Inside a workbench cupboard lies a loose shelf whose height the user can change. Datum: the middle of the cupboard's rear face, y forward.

- Rests on four clips, level with each other, centred at y = 61 and 545 on both sides. Each is 18 mm wide and offers a ledge from x = 213 to 224.
- At the inner end of each ledge a tab rises 9 mm, from x = 209 to 211.
- Room: x = ±226 between the clips' stems, and y = 1 to 559 between the back and the door's lock.
- Carries 35 kg of tools, spread out.
- Must not slide out when something is dragged off it, but must lift out by hand without tools.
- Tools scrape its surface; the room is dry.
- 1,000 a year.

Scraping tools would soon mark paint, so the shelf is galvanised sheet, DX51D, 1 mm thick, and needs no coating. It is laser-cut and folded into a pan that lies with its open side down, 446 x 550 mm, which fits the room with a few millimetres to spare all round.

The walls are 25 mm deep. Each side takes 172 N over the 484 mm between clips, or 10.4 N·m; the wall alone, at 104 mm³, would see 100 MPa, and the lip and top help it.

The side walls end in lips turned in by 20 mm, which lie on the clips. Notches 20 mm wide and 11 mm deep let the tabs stand inside the lips and leave 9 mm of lip over each ledge, of which 7 mm is flat and bears. The shelf moves 1 mm and then meets a tab; it must be lifted over the 9 mm tabs to come out. The front notches run up to the shelf's front wall, which closes them towards the door.

CAD program (CadQuery, mm):

```python
"""Shelf, drawn upside down: the origin is the middle of its upper face, 281 mm forward of the cupboard's rear face, and z points down."""

import cadquery as cq

BOX_W = 500
BOX_D = 585
THIN = 1
UPRIGHT_DEEP = 20
TAB_AT = 22
SLOT_AT = 40
INNER_W = BOX_W - 2 * THIN
OPEN_W = INNER_W - 2 * UPRIGHT_DEEP
CABINET_HOLES = (37, 453)
FRONT_DEEP = 18
SLIDE_Y = BOX_D - FRONT_DEEP - 1
RIVET_AT = BOX_D - SLIDE_Y + CABINET_HOLES[0]
TAB_YS = BOX_D - TAB_AT, SLIDE_Y - CABINET_HOLES[1] - RIVET_AT + TAB_AT  # of the front and the rear uprights, the posts that carry the clips; not the clips' own tabs
SHELF_L, SHELF_H, SHELF_GAP, SHELF_LIP = 550, 25, 6, 20
NOTCH_W = 20
NOTCH_DEEP = 11
CLIP_YS = [y + TAB_AT - SLOT_AT for y in TAB_YS]  # the cupboard's uprights all face forward, so that the rear clips stand near the back
SHELF_Y = SHELF_GAP + SHELF_L / 2
UP = (True, True, False)


def tray(width, length, depth, lip, t=THIN):
    """Pan of folded sheet on z = 0, with lips on the two walls that run along y."""
    # floor and the two lipped walls
    run = length - 4 * t
    inside = (
        cq.Workplane("XY", origin=(0, 0, t))
        .box(width - 2 * t, run, depth - 2 * t, centered=UP)
        .edges("|Y")
        .fillet(t)
    )
    opening = cq.Workplane("XY", origin=(0, 0, depth - t)).box(width - 2 * lip, run, t, centered=UP)
    sides = (
        cq.Workplane("XY")
        .box(width, run, depth, centered=UP)
        .edges("|Y")
        .fillet(2 * t)
        .cut(inside)
        .cut(opening)
    )

    # floor and the two plain end walls
    run = width - 4 * t
    inside = (
        cq.Workplane("XY", origin=(0, 0, t))
        .box(run, length - 2 * t, depth - t, centered=UP)
        .edges("|X and <Z")
        .fillet(t)
    )
    ends = (
        cq.Workplane("XY")
        .box(run, length, depth, centered=UP)
        .edges("|X and <Z")
        .fillet(2 * t)
        .cut(inside)
    )
    return sides.union(ends)


width = OPEN_W - 2 * SHELF_GAP

# notches in both lips: the shelf must be lifted off the clips' tabs before it slides
notches = (
    cq.Workplane("XY", origin=(0, 0, SHELF_H - THIN))
    .pushPoints([(0, y - SHELF_Y) for y in CLIP_YS])
    .box(width - 2 * (SHELF_LIP - NOTCH_DEEP), NOTCH_W, THIN, centered=UP)
)

result = tray(width, SHELF_L, SHELF_H, SHELF_LIP).cut(notches)
```
